- One of two prongs of a tractor's lifting fork that carry a pallet.
- Datum: the fork's heel face, with the pallet 1000 mm deep in front of it.
- A box-section post of 70 × 50 mm stands on top, from 10 to 80 mm behind the heel.
- Timber planks rest on the prong. Pads lie 44 mm below them, centred 48 and 500 mm from the heel; the prong must clear them by a few millimetres in carrying and sit on them when the pallet is set down.
- The pallet's opening is 457 mm wide.
- Loads: 1500 N down at 500 mm in bumps; 3 kN up from the pads when set down.
- The prong may enter a little low.
- Ten a year, used outdoors.

The height is settled by the 44 mm between planks and pads: a 40 mm bar leaves 4 mm of air. So the tine is round-edged flat bar of S355, 80 × 40 mm, sawn to length and ground blunt at the tip, with no other machining.

In bumps it bends with 1500 N × 510 mm at the post's face, which over 20,600 mm³ gives 37 MPa. If the farther pad takes the whole 3 kN, it is 74 MPa. The section is stronger than it needs to be, and each tine weighs about 24 kg.

It starts 95 mm behind the heel, which leaves 15 mm behind the post for the weld. The tip is sawn at a slant, with its nose 900 mm from the heel and the underside cut back by 55 mm. A tine that comes in low then rides up over runner and pad instead of butting against them. The slant alone would leave a sharp 30° edge across the top of the tip, at shin height in front of the tractor when the pallet is off. So that edge is ground off square, which shortens the tip by 15 mm and leaves a nose 8.5 mm high, and the nose's upper edge is bevelled by 3 mm.

CAD program (FreeCAD, mm):

```python
"""Tine. The origin is the middle of its rear end, 95 behind the fork's heel face; X points forward and Z up."""

from math import radians, tan

import FreeCAD as App
import Part
from FreeCAD import Vector

TINE_W, TINE_H, TINE_CORNER, TINE_FROM, TINE_TO, TINE_TIP = 80, 40, 7, -95, 880, 60
TINE_NOSE, NOSE_BEVEL = 900, 3  # the slant's sharp edge is ground off square here, and the nose's upper edge bevelled


def make_tine():
    length = TINE_TO - TINE_FROM + TINE_H
    bar = Part.makeBox(length, TINE_W, TINE_H, Vector(0, -TINE_W / 2, -TINE_H / 2))
    tine = bar.makeFillet(TINE_CORNER, [e for e in bar.Edges if e.BoundBox.XLength > length / 2])

    tip_x = TINE_TO - TINE_FROM
    nose_x = TINE_NOSE - TINE_FROM
    slope = tan(radians(TINE_TIP))
    bevel_z = TINE_H / 2 - NOSE_BEVEL
    outline = [
        (tip_x - TINE_H * slope, -TINE_H),
        (nose_x, (nose_x - tip_x) / slope),
        (nose_x, bevel_z),
        (nose_x - (TINE_H - bevel_z), TINE_H),
        (length + TINE_H, TINE_H),
        (length + TINE_H, -TINE_H),
    ]
    points = [Vector(x, -TINE_W, z) for x, z in outline]
    waste = Part.Face(Part.makePolygon(points + points[:1])).extrude(Vector(0, 2 * TINE_W, 0))
    return tine.cut(waste)


result = make_tine()
Part.show(result)
```
